- Pushes a pressure disc up against the underside of a desk; turned by bare hand from below.
- Runs in a jaw 5 mm thick, tapped M8 x 1.25. Datum: the jaw's top face.
- The disc's seat must travel from that face to at least 60 mm above it.
- The disc has a 5.3 mm hole in a floor 2.5 mm thick. It must stay on the screw but stop turning once it meets the desk. Its rim stands 5 mm above its seat, and nothing may stand higher.
- The screw enters the jaw from below; the disc goes on afterwards.
- Force: 1250 N from 2 N m.
- Room: a second screw turns 70 mm away. At its lowest, the screw may hang 140 mm below the datum.
- Indoors; 80,000 a year.

One piece of wire can be both screw and handle. C10C wire of 7.14 mm is the right diameter for rolling M8, so the thread needs no turning first. The lower end is bent into a teardrop loop and the whole is zinc plated.

Force follows from 2 / (0.2 x 0.008) = 1250 N. The loop is 36 mm wide outside, which clears the next screw. Across its 29 mm centreline, 2 N m is a pair of 69 N forces, within reach of a hand.

The thread is 71 mm long: 5 mm for the jaw and 66 mm of travel.

At the top a 5 mm spigot is turned, which passes through the tapped hole. The disc sits on the shoulder below it and is kept by a circlip in a 4.8 mm groove, 2.7 mm up. That leaves the 2.5 mm floor 0.2 mm of play. The spigot ends at 4.2 mm, below the disc's rim.

CAD program (CadQuery, mm):

```python
"""Clamp screw, upright; z = 0 is the bottom of its loop.

The jaw's top face lies at z = 122 with the screw at its lowest, and at z = 56 at its highest.
"""

from math import cos, radians, sin, tan
import cadquery as cq

M8 = 8
THREAD_Z = 51
TIP_Z = 122
WIRE_D = 7.14  # 9/32 inch wire: the rolling diameter of M8-6g is 7.04 to 7.16
LOOP_R, LOOP_ANGLE, NECK_R, LOOP_GAP = 14.5, 30, 12, 8.2
APEX_Z = WIRE_D / 2 + LOOP_R + LOOP_R / sin(radians(LOOP_ANGLE))
LOOP_LEG, NECK_L = LOOP_R / tan(radians(LOOP_ANGLE)), NECK_R * tan(radians(LOOP_ANGLE / 2))
SPIGOT_D, SPIGOT_L = 5, 4.2  # the disc turns on it, under a circlip
GROOVE_D = 4.8
GROOVE_W = 0.7
GROOVE_Z = 2.7


def out(length):
    """Point (x, z) on the outgoing leg, at a distance from the apex."""
    a = radians(LOOP_ANGLE)
    return length * sin(a), APEX_Z - length * cos(a)


def back(length):
    """Point (x, z) on the returning leg, at a distance from the apex."""
    x, z = out(length)
    return -x, z


wire = (
    cq.Workplane("XZ")
    .moveTo(0, THREAD_Z)
    .lineTo(0, APEX_Z + NECK_L)
    .tangentArcPoint(out(NECK_L), relative=False)
    .lineTo(*out(LOOP_LEG))
    .threePointArc((0, WIRE_D / 2), back(LOOP_LEG))
    .lineTo(*back(LOOP_GAP))
)
loop = cq.Workplane("XY", origin=(0, 0, THREAD_Z)).circle(WIRE_D / 2).sweep(wire)

thread = cq.Workplane("XY", origin=(0, 0, THREAD_Z)).circle(M8 / 2).extrude(TIP_Z - THREAD_Z)
spigot = cq.Workplane("XY", origin=(0, 0, TIP_Z)).circle(SPIGOT_D / 2).extrude(SPIGOT_L)
groove = (
    cq.Workplane("XY", origin=(0, 0, TIP_Z + GROOVE_Z))
    .circle(M8 / 2)
    .circle(GROOVE_D / 2)
    .extrude(GROOVE_W)
)

result = loop.union(thread).union(spigot).cut(groove)
```
